Carry a geared motor above a toothed rack that pushes a wall in and out.

- Datum: the motor's upright shaft axis. The shaft is 25 mm in diameter, points down and ends 85 mm below the motor's flange.
- The pinion is 78 mm across and meets the rack 36 mm from the axis. The pinion's middle sits 70 mm below the flange, level with the middle of the rack.
- The flange has four M8 threads, 70 x 70 mm.
- Base: a pad 280 x 80 mm, 35 mm below the rack's middle, with M8 threads 118 mm either side of the axis.
- The rack's back is 63 mm from the axis. A plastic slide pad, 15.6 mm thick and held by two M6 screws 50 mm apart, must back it with 0.4 mm of play.
- Push along the rack: 4.2 kN at peak; the teeth also force the rack away with 1.5 kN.
- 90 a year, dusty hall.

Motor, pinion and slide pad must keep their distances, so I want them on one piece. A hat bent from 6 mm S235 does this: the motor stands on its top, and one side wall backs the rack.

The flange lies 70 + 35 = 105 mm above the base, and that is the hat's height. The rack's back, play and pad add up to 63 + 0.4 + 15.6 = 79 mm, which places the inner face of the wall. Bending holds that face only to about 0.5 mm, more than the play, so on assembly the pad must be planed or shimmed until a 0.4 mm feeler just passes. The other wall mirrors it, so the top is 170 mm wide.

The hat is 100 mm long in the direction of the push. The pinion's pull 70 mm below the top makes 294 N m. It acts 36 mm off the axis, so the wall behind the rack takes 118/164 of it, 212 N m, and standing edge-on bears it at about 21 MPa.

The teeth's 1.5 kN bends the walls on the flat, where they are weaker. At 70 mm below the top it makes 105 N m. Even if one wall took it all, its section of 100 x 6 mm would see 175 MPa, or 196 MPa with the push, below the 235 MPa at which S235 yields.

The top has a 40 mm hole for the shaft and four 9 mm holes. Both ends stay open, so a hexagon key reaches the pinion's set screw. Four bends in one laser-cut strip make the piece, with no welding.

The part in CadQuery (millimetres):

```python
"""Wall gear hat."""

import cadquery as cq

CLEAR = {4: 4.5, 5: 5.5, 6: 6.6, 8: 9, 10: 11, 12: 13.5, 16: 17.5, 22: 22.5}  # ISO 273; 22.5: IEC 60947-5-1
WALL_GEAR_BOLTS = (70, 70)
RACK_PAD_BOLTS = 50
HAT_T, HAT_H, HAT_BOLTS = 6, 105, 236


def bend_radius(t):
    return t if t < 3 else 1.5 * t


def bend_edges(body, *heights):
    """The sharp bend edges at the given heights, without the ends of the feet."""
    return body.edges("|Y").filter(
        lambda e: abs(e.Center().x) < 100 and any(abs(e.Center().z - z) < 0.01 for z in heights)
    )


def make_wall_gear_hat():
    foot = HAT_T - HAT_H
    inner = 85 - HAT_T
    body = (
        cq.Workplane("XZ")
        .polyline([
            (140, foot), (85, foot), (85, 0), (-85, 0), (-85, foot), (-140, foot),
            (-140, -HAT_H), (-inner, -HAT_H), (-inner, -HAT_T),
            (inner, -HAT_T), (inner, -HAT_H), (140, -HAT_H),
        ])
        .close()
        .extrude(50, both=True)
    )
    body = bend_edges(body, foot, -HAT_T).fillet(bend_radius(HAT_T))
    body = bend_edges(body, 0, -HAT_H).fillet(bend_radius(HAT_T) + HAT_T)

    # Flange holes of the geared motor and a hole for its shaft
    top = cq.Workplane("XY")
    body = body.copyWorkplane(top).rarray(*WALL_GEAR_BOLTS, 2, 2).circle(CLEAR[8] / 2).cutBlind(-20)
    body = body.copyWorkplane(top).circle(40 / 2).cutBlind(-20)

    # Bolts through the feet
    body = (
        body.copyWorkplane(top)
        .pushPoints([(-HAT_BOLTS / 2, 0), (HAT_BOLTS / 2, 0)])
        .circle(CLEAR[8] / 2)
        .cutBlind(-HAT_H - 10)
    )

    # Rack pad bolts through one side
    return (
        body.copyWorkplane(cq.Workplane("YZ", origin=(85 + 4, 0, -70)))
        .pushPoints([(-RACK_PAD_BOLTS / 2, 0), (RACK_PAD_BOLTS / 2, 0)])
        .circle(CLEAR[6] / 2)
        .cutBlind(-20)
    )


result = make_wall_gear_hat()
```
